Turning a knob on a robotic mower raises or lowers its cutter. This part turns the rotation into lift. Heights are from the top of its lower bearing boss.

- Lower bearing: a bore of 11.25 mm, 6.8 mm deep below the datum.
- Upper bearing: a bore of 11.25 mm in a deck, from 59.5 to 63.5 mm.
- An 18-tooth pinion is pressed on above the deck, from 63.6 to 74.2 mm, and must not slip.
- The knob's gear has 68 teeth. The full 40 mm of lift must take less than one turn of the knob.
- The lifted nut is glass-filled nylon, with its middle between 11.5 and 51.5 mm. It has one short tooth that will be shaped to suit your thread, in a boss 22 mm across.
- A user forcing the knob brings 0.8 N m here.
- It runs without grease, 30,000 a year.

One knob turn gives 68 / 18 = 3.78 turns here, so 40 mm of lift needs a lead above 10.6 mm. I choose 12 mm, which takes 0.88 of a knob turn.

Acetal runs dry against nylon. The thread is 16 mm outside and 11.6 mm at its root, with 30° flanks. Without friction, 0.8 N m gives 0.8 × 2π / 0.012 = 420 N of thrust, a safe upper figure.

The threaded part is 59 mm long and ends in shoulders at both bearings, which leaves 0.5 mm of end play. The journals are 11 mm. Two flats, 9.6 mm apart, drive the pinion.

So steep a thread would lock in a two-part mould, so two side jaws help to form it. Core pins from both ends leave a bore of 7.2 mm at the mouths, which keeps the walls thin. A flat 0.6 mm deep along the crests hides the gate mark from the nut.

The model, in build123d:

```python
"""Height screw. A hollow right-hand screw. z = 0 is the ground, 97 under the top of the lower bearing boss; with the nut's middle 31.5 over that top, its tooth meets the screw on +x."""

import math
from build123d import *

def rect(w, h, x=0.0, y=0.0):
    return [(x - w / 2, y - h / 2), (x + w / 2, y - h / 2), (x + w / 2, y + h / 2), (x - w / 2, y + h / 2)]


CUT = Mode.SUBTRACT
KEEP = Mode.INTERSECT
DRAFT = 1.5
GATE_POCKET = 0.6  # the depth that hides a gate's vestige
WALL = 4.2
FLOOR_Z = 86
CUT_HEIGHT = 40
CARRIER_PLATE = 87
PINION_HUB = 10.6
SCREW_D, SCREW_ROOT, SCREW_LEAD, SCREW_JOURNAL, SCREW_FLATS, SCREW_FOOT = 16, 11.6, 12, 11, 9.6, 97
GROOVE_W = 3.6
GROOVE_FLANK = 30
HOUSING_T = 3.5
DECK_Z = 160
GEAR_Z = DECK_Z + GATE_POCKET


def grown(points, by):
    """An outline moved outward."""
    flat = [Vector(p[0], p[1]) for p in points]
    turn = math.copysign(1, sum(a.cross(b).Z for a, b in zip(flat, flat[1:] + flat[:1])))
    out = []
    for k, p in enumerate(flat):
        a, b = ((q - r).normalized().cross(Vector(0, 0, turn)) for q, r in ((p, flat[k - 1]), (flat[(k + 1) % len(flat)], p)))
        q = p + (a + b) * (by / (1 + a.dot(b)))
        out.append((q.X, q.Y, *points[k][2:]))
    return out


def outline(points, r=0.0, grow=0.0, plane=Plane.XY):
    """A closed outline with corners of radius r (one, or one for each), grown outward."""
    flat = [Vector(*p) for p in grown(points, grow)]
    turn = sum(a.cross(b).Z for a, b in zip(flat, flat[1:] + flat[:1]))
    corners = []
    for k, p in enumerate(flat):
        a, b = (flat[k - 1] - p).normalized(), (flat[(k + 1) % len(flat)] - p).normalized()
        radius, half = r[k] if isinstance(r, (list, tuple)) else r, math.radians(a.get_angle(b)) / 2
        radius = radius and max(radius + grow * math.copysign(1, b.cross(a).Z * turn), 0.2)
        run = radius / math.tan(half)
        corners.append([p + a * run, p + (a + b).normalized() * (radius / math.sin(half) - radius), p + b * run] if radius else [p])
    edges = []
    for this, following in zip(corners, corners[1:] + corners[:1]):
        if len(this) > 1:
            edges.append(Edge.make_three_point_arc(*this))
        edges.append(Edge.make_line(this[-1], following[0]))
    return plane.from_local_coords(Wire(edges))


def prism(points, z0, z1, r=0.0, grow=0.0, draft=DRAFT, plane=Plane.XY):
    """An outline at z0, drawn to z1; it narrows that way by the draft."""
    taper = abs(z1 - z0) * math.tan(math.radians(draft))
    if not draft:
        return Solid.extrude(Face(outline(points, r, grow, plane.offset(z0))), plane.z_dir * (z1 - z0))
    return Solid.make_loft([outline(points, r, grow, plane.offset(z0)), outline(points, r, grow - taper, plane.offset(z1))], ruled=True)


def turned(profile, at=(0, 0), r=0.0):
    """A section (radius, z), turned about an upright axis."""
    return Solid.revolve(Face(outline(profile, r, plane=Plane.XZ)), 360, Axis.Z).moved(Location((*at[:2], 0)))


def peg(at, d, z0, z1, draft=0.5, lead=0.0):
    """A boss or core pin of diameter d at z0 that narrows toward z1; lead: a chamfer that widens it at z0."""
    way, tip = math.copysign(1, z1 - z0), d / 2 - abs(z1 - z0) * math.tan(math.radians(draft))
    mouth = [(d / 2 + lead, z0), (d / 2, z0 + way * lead)] if lead else [(d / 2, z0)]
    return turned([(0, z0), *mouth, (tip, z1), (0, z1)], at)


def shaft_section(d, flats):
    """A round section with two flats."""
    with BuildSketch() as section:
        Circle(d / 2)
        Rectangle(d + 1, flats, mode=KEEP)
    return section.sketch.face()


def flatted(d, flats, z0, z1, draft=0.0):
    """A shaft with two flats, which narrows toward z1 by the draft."""
    if not draft:
        return Solid.extrude(shaft_section(d, flats).moved(Location((0, 0, z0))), (0, 0, z1 - z0))
    return peg((0, 0), d, z0, z1, draft).intersect(prism(rect(d + 2, flats), z0, z1, draft=draft)).solid()


def groove_width(r):
    return GROOVE_W + 2 * (r - SCREW_ROOT / 2) * math.tan(math.radians(GROOVE_FLANK))


def thread_turn(tip, root, play, degrees):
    """So many degrees of the height screw's thread, rising from +x."""
    section = Face(outline([(r, s * (groove_width(r) / 2 - play)) for r, s in ((tip, -1), (root, -1), (root, 1), (tip, 1))], plane=Plane.XZ))
    return Solid.sweep(section, Wire([Edge.make_helix(SCREW_LEAD, SCREW_LEAD * degrees / 360, SCREW_ROOT / 2)]), is_frenet=True)


def screw_ends():
    return FLOOR_Z + WALL + 0.5, GEAR_Z + PINION_HUB


def screw_shoulder():
    return DECK_Z - HOUSING_T - 0.5


(low, high), shoulder = screw_ends(), screw_shoulder()
tooth, turn = CUT_HEIGHT + CARRIER_PLATE + 1.5, thread_turn(SCREW_ROOT / 2, SCREW_D / 2 + 0.4, 0, 360)
with BuildPart() as screw:
    add(Solid.make_cylinder(SCREW_D / 2, shoulder - SCREW_FOOT, Plane((0, 0, SCREW_FOOT), x_dir=(0, 1, 0))))
    for k in range(-3, 3):
        add(turn.moved(Location((0, 0, tooth + k * SCREW_LEAD))), mode=CUT)
    add([peg((0, 0), SCREW_JOURNAL, low, GEAR_Z, 0), flatted(SCREW_JOURNAL, SCREW_FLATS, GEAR_Z, high)])
    add([peg((0, 0), 7.2, mouth, (low + high) / 2, 0.55) for mouth in (low, high)], mode=CUT)
    add(prism(rect(SCREW_D, 2, 0, SCREW_D / 2 - GATE_POCKET + 1), low, high, draft=0), mode=CUT)  # a flat along the crests keeps the gate off the nut

result = screw.part
```
